- Carries a steel fume duct above a concrete floor beside a plasma cutting table, at each joint between two duct lengths and at both ends.
- Duct: flat-bottomed, 350 mm wide, 3 mm sheet, lengths at 2,010 mm pitch. Both lengths at a joint must rest on the bearer and be joined to it.
- Feet: two bought levelling feet, M20, 260 mm apart across the duct. Each stud's tip is 80 mm above the floor.
- The bearer's underside stands 50 mm above the floor and must adjust 15 mm up or down. Thin M20 nuts are 10 mm high.
- Load: 0.6 kN of duct, plus a person who steps on it, 1.5 kN.
- Dry hall, metal dust.
- 540 a year.

The feet decide the section, not the load. With the bearer lowered by 15 mm, the stud's tip stands 45 mm above its underside. A hollow section 100 x 50 x 4 has its inner roof at 46 mm, so the stud just fits inside. Raised by 15 mm, the stud still reaches 15 mm in, enough for the 4 mm wall and a 10 mm nut.

I saw it from S235 tube, 350 mm long like the duct is wide. Two 22 mm holes go through the lower wall only, 130 mm either side of the middle. That puts them 45 mm from the open ends, where a nut and a spanner get in. The 100 mm width, less its rounded corners, gives each duct length about 42 mm to sit on and be welded to.

As a beam the bearer hardly feels its load: 1.05 kN at each duct wall, 44 mm outside the foot, gives 46 Nm / 14,800 mm³ = 3.1 MPa at the foot's hole. The lower wall feels more, as each foot pushes on its middle and bends it between the tube's sides. A person right over one duct wall brings the nearer foot to 0.3 + 1.5 x 304 / 260 = 2.05 kN. For a wall held at both sides the stress is about F / t² = 2,050 N / (4 mm)² = 128 MPa, a little over half of S235's yield of 235 MPa, so the 4 mm wall holds.

The part in CadQuery (millimetres):

```python
"""Duct bearer."""

import cadquery as cq


def pair(half, middle=0):
    return middle - half, middle + half


LEVELLER_D = 20
DUCT_W = 350
DUCT_BEARER, DUCT_FOOT_XS = (100, 50, 4), pair(130)


def hollow_section(plane, size, length):
    """A length of rectangular tube, centred on the plane."""
    width, height, wall = size
    outside = cq.Sketch().rect(width, height).vertices().fillet(2 * wall)
    inside = cq.Sketch().rect(width - 2 * wall, height - 2 * wall).vertices().fillet(wall)
    bore = cq.Workplane(plane).placeSketch(inside).extrude(length / 2, both=True)
    return cq.Workplane(plane).placeSketch(outside).extrude(length / 2, both=True).cut(bore)


holes = (
    cq.Workplane("XY")
    .pushPoints([(x, 0) for x in DUCT_FOOT_XS])
    .circle((LEVELLER_D + 2) / 2)
    .extrude(DUCT_BEARER[2])
)

bearer = (
    hollow_section("YZ", DUCT_BEARER, DUCT_W)
    .translate((0, 0, DUCT_BEARER[1] / 2))
    .cut(holes)
)

result = bearer
```
